On top of a row of eight lithium cells at 52 mm pitch, this insulating part keeps the welded aluminium links apart, holds the monitoring board and gives the row two screw terminals; 80,000 are needed a year. From the row's middle and the cells' top face, the poles stand at y ±48.5 on 24 x 26 mm collars and end 3 mm up, the 24 mm wide links on them reach 4.9 mm, or 8.1 mm at their arches, and each cell has a 26 x 14 mm vent at y 0 that must stay open. The 408 x 56 x 1.6 mm board, with 3.2 mm holes at x ±156, y 0, must lie level with the links' flat ends; the terminals, at x ±216, y -48.5, clamp M6 lugs level with the poles. Metal end plates lie 12 mm below the cells' top, each with an M4 thread at x ±216, y 0, whose spacing varies with the row's length, and a cable bundle needs tying at each end.

Many small features on one flat plate call for a moulding, and live parts on lithium cells for a flame-retardant one: PC-ABS V0. The plate is 1.8 mm thick and stays below the links.

Windows of 26 x 27 mm clear each pole's collar, and eight slots leave the vents open. Ribs 6 mm high stand between neighbouring links and along both edges, so that a short dropped tool is less likely to bridge two of them.

Two rails end 3.3 mm up. With the 1.6 mm board on them, its top is level with the links at 4.9 mm, and flat taps can join the two. Two pegs locate the board.

At each end two 14 mm bosses reach 12 mm down to the end plate. One takes a brass M6 insert, whose 12 mm flange stands 1.2 mm above the 1.8 mm plate, so a lug is clamped on metal and level with the poles, and 2.8 mm of plastic remains under its hole. The other is a well for the M4 screw, with a 5.5 mm hole that allows for the row's length. Tie bridges are moulded on beside them.

The model, in build123d:

```python
"""Link carrier. Lies on the cells' shoulders: ribs part the links, rails carry the sense board, and each end has a terminal seat and a tie bridge."""

import math
from build123d import *

PCB, FILM = 1.6, 0.5
DRAFT, ROOT_R = 1, 0.6  # mouldings
FLOOR = 29
CELLS = 8
CELL = (50, 160, 115.5)
PAD_T = 2
POLE_Y, POLE, POLE_SEAT, CELL_VENT = 48.5, (18, 20, 3), (24, 26, 1.2), (16, 28)
PITCH = CELL[0] + PAD_T
CELL_X = [(k - (CELLS - 1) / 2) * PITCH for k in range(CELLS)]
PADS_X = [(k - CELLS / 2) * PITCH for k in range(CELLS + 1)]
CELLS_L = CELLS * PITCH - PAD_T
BASE_SHEET = (CELLS_L, CELL[1], FILM)
BASE_PAD = (*BASE_SHEET[:2], 3)
CELL_Z = FLOOR + BASE_PAD[2] + FILM
SHOULDER = CELL_Z + CELL[2]
POLE_Z = SHOULDER + POLE[2]
STRAP_PLAY = 1
END = (14, CELL[1] + 2 * (FILM + STRAP_PLAY), 90)
END_Z = 46
END_X = CELLS_L / 2 + PAD_T + END[0] / 2
END_TOP = END_Z + END[2]
CARRIER_W, CARRIER_T, CARRIER_RIB, WELL_FLOOR = 132, 1.8, (1.3, 6), 2
BAR_T = 1.9
CELL_LINK = (76, 24)
BAR_Z = POLE_Z + BAR_T
CELL_LINKS = [(x, POLE_Y if k % 2 == 0 else -POLE_Y) for k, x in enumerate(PADS_X[1:-1])]
SENSE_BOARD, SENSE_PEGS, SENSE_RAIL = (408, 56), [(PADS_X[1], 0), (PADS_X[-2], 0)], 22
INSERT_D = 8.2
INSERT_L = 10
CARRIER_BOSS, WELL_D, WELL_HOLE = 14, 10, 5.5  # play for the stack's length
TIE_BRIDGE, TIE_BAR, TIE_EYE, SHUT_OFF = (9, 3.5, 4), 1.6, (5, 4.8), 3.5  # moulded over a window, for ties to 3.6 wide
CARRIER_TIES = [(s * (END_X + 3), -15, 90) for s in (-1, 1)]
CUT = Mode.SUBTRACT
MIDDLE = [(0, 0)]


def tan(angle):
    return math.tan(math.radians(angle))


def discs(d, z=0, at=MIDDLE, plane=Plane.XY):
    with BuildSketch(plane.offset(z)) as s:
        with Locations(*at):
            Circle(d / 2)
    return s.sketch


def rects(w, h, r=0, z=0, at=MIDDLE, plane=Plane.XY):
    with BuildSketch(plane.offset(z)) as s:
        with Locations(*at):
            RectangleRounded(w, h, r) if r else Rectangle(w, h)
    return s.sketch


def slots(length, width, z=0, at=MIDDLE, plane=Plane.XY, angle=0):
    with BuildSketch(plane.offset(z)) as s:
        with Locations(*at):
            SlotOverall(length, width, rotation=angle)
    return s.sketch


def drafted(sketch, height, angle=DRAFT, mode=Mode.ADD):
    """Extrudes a sketch, upward or (negative) downward, narrowing by the draft angle."""
    return extrude([f if height > 0 else -f for f in sketch.faces()], abs(height), taper=angle, mode=mode)


def roots(part, point):
    """The edges where bosses and ribs stand on the face nearest to a point."""
    face = min(part.faces().filter_by(GeomType.PLANE).sort_by(SortBy.AREA)[-14:], key=lambda f: f.distance_to(point))
    return [edge for wire in face.inner_wires() for edge in wire.edges()]


def turned(ties, z=0):
    return [Pos(x, y, z) * Rot(0, 0, angle) for x, y, angle in ties]


def tie_bridges(ties, t, size=TIE_BRIDGE):
    """Stands a block on a plate of thickness t at each tie point; its eye leaves a bridge of it."""
    return drafted(rects(*size[:2], ROOT_R, t, turned(ties)), size[2])


def tie_eyes(ties, t, height=TIE_BRIDGE[2]):
    """The window in the plate and the way under the bridge, which one core pin forms."""
    top = t + height - TIE_BAR
    with BuildPart() as p:
        drafted(rects(*[size + 2 * top * tan(SHUT_OFF) for size in TIE_EYE], at=turned(ties)), top, SHUT_OFF)
    return p.part


drop, (rib, rib_h) = END_TOP - SHOULDER, CARRIER_RIB
seats, wells = [(s * END_X, -POLE_Y) for s in (-1, 1)], [(s * END_X, 0) for s in (-1, 1)]
board = BAR_Z - PCB - SHOULDER
with BuildPart() as p:
    drafted(rects(CELLS_L, CARRIER_W, 3), CARRIER_T)
    drafted(rects(2 * END_X + 17, 70, 3, at=[(0, -23)]), CARRIER_T)
    drafted(rects(CELLS_L - 8, rib, z=CARRIER_T, at=[(0, s * (CARRIER_W / 2 - 1.5)) for s in (-1, 1)]), rib_h)
    drafted(rects(rib, CELL_LINK[1] + 2, z=CARRIER_T, at=[(x, -y) for x, y in CELL_LINKS]), rib_h)
    drafted(rects(SENSE_BOARD[0] - 4, 2, z=CARRIER_T, at=[(0, -SENSE_RAIL), (0, SENSE_RAIL)]), board - CARRIER_T)
    drafted(discs(2.5, CARRIER_T, SENSE_PEGS), board + PCB + 0.5 - CARRIER_T)
    drafted(discs(CARRIER_BOSS, at=seats + wells), drop)
    tie_bridges(CARRIER_TIES, CARRIER_T)
    fillet(roots(p.part, (0, 0, CARRIER_T)) + roots(p.part, (0, 0, 0)), ROOT_R)
    add(tie_eyes(CARRIER_TIES, CARRIER_T), mode=CUT)
    drafted(discs(WELL_D, CARRIER_T, wells), drop + WELL_FLOOR - CARRIER_T, mode=CUT)
    extrude(discs(WELL_HOLE, drop, wells), WELL_FLOOR, mode=CUT)
    drafted(discs(INSERT_D, CARRIER_T, seats), -INSERT_L - 1, DRAFT / 2, CUT)  # M6 heat-set inserts
    extrude(rects(POLE_SEAT[0] + 2, POLE_SEAT[1] + 1, 1, at=[(x, s * POLE_Y) for x in CELL_X for s in (-1, 1)]), CARRIER_T, mode=CUT)
    extrude(slots(*CELL_VENT[::-1], at=[(x, 0) for x in CELL_X], angle=90), CARRIER_T, mode=CUT)

result = p.part
```
